Between a robot's steel deck and the cabinet bolted on it lies a plastic lid that must not be squeezed. This part carries the cabinet past it at each of six M8 bolts: the deck's top is the datum, the cabinet's steel floor starts 8 mm above it, and the lid, 3 thick, has a 26 mm hole round each bolt. About 130 kg stands on the six together, but the bolt's clamping force, up to 15 kN, is the larger load. The faces must be parallel so that the cabinet stands square. It works indoors in dust, and 300 are needed a year.

What counts is a hard, flat path for 15 kN through a 26 mm hole. A plain ring does that: 24 outside, 9 inside and 8 high. It leaves 1 mm all round to the lid, so the lid carries nothing, and the bolt passes freely.

Inside its edge chamfer the ring's face is π/4 x (23² - 9²) = 352 mm², so the clamping force gives 15,000 / 352 = 43 MPa. 6061-T6 aluminium takes that easily, and turns quickly from bar.

The first face and the bore are cut in one chucking, and the ring is parted off. It is then held in a collet to face the other side, which keeps the two faces parallel. The outer edges are chamfered 0.5, so that the ring drops into the lid's hole. It is black anodised.

The model, in build123d:

```python
"""Spacer."""

import math
from build123d import *

LEAD_IN = 0.5
DECK_Z = 252
DECK_T = 8
DECK_TOP = DECK_Z + DECK_T
FLOOR_Z = 268
SPACER_D = 24
CLEAR = {2.5: 2.9, 3: 3.4, 4: 4.5, 5: 5.5, 6: 6.6, 8: 9}


def sin(degrees):
    return math.sin(math.radians(degrees))


def tan(degrees):
    return math.tan(math.radians(degrees))


def shape(points, plane=Plane.XY):
    """A face through corners (x, y) or (x, y, radius)."""
    path = []
    for before, here, after in zip([points[-1], *points], points, [*points[1:], points[0]]):
        p, r = Vector(*here[:2]), here[2] if len(here) > 2 else 0
        u, v = (Vector(*before[:2]) - p).normalized(), (Vector(*after[:2]) - p).normalized()
        half = u.get_angle(v) / 2
        path.append((p + u * (r / tan(half)), p + (u + v).normalized() * (r / sin(half) - r), p + v * (r / tan(half))) if r else (p, None, p))
    edges = []
    for (start, middle, end), following in zip(path, [*path[1:], path[0]]):
        if middle is not None:
            edges.append(Edge.make_three_point_arc(start, middle, end))
        if (following[0] - end).length > 1e-6:
            edges.append(Edge.make_line(end, following[0]))
    face = Face(Wire(edges))
    return plane.location * (face if face.normal_at().Z > 0 else -face)


def chamfered(outline):
    """A turned outline of (r, z) or (r, z, chamfer), with its chamfers drawn out."""
    points = []
    for before, here, after in zip([outline[-1], *outline], outline, [*outline[1:], outline[0]]):
        p = Vector(*here[:2])
        ends = [p + (Vector(*n[:2]) - p).normalized() * here[2] for n in (before, after)] if len(here) > 2 else [p]
        points += [(q.X, q.Y) for q in ends]
    return points


def turn(outline, mode=Mode.ADD):
    revolve(shape(chamfered(outline), Plane.XZ), Axis.Z, mode=mode)


def spacer_outline():
    return [(CLEAR[8] / 2, 0), (SPACER_D / 2, 0, LEAD_IN), (SPACER_D / 2, FLOOR_Z - DECK_TOP, LEAD_IN), (CLEAR[8] / 2, FLOOR_Z - DECK_TOP)]


with BuildPart() as part:
    turn(spacer_outline())

result = part.part
```
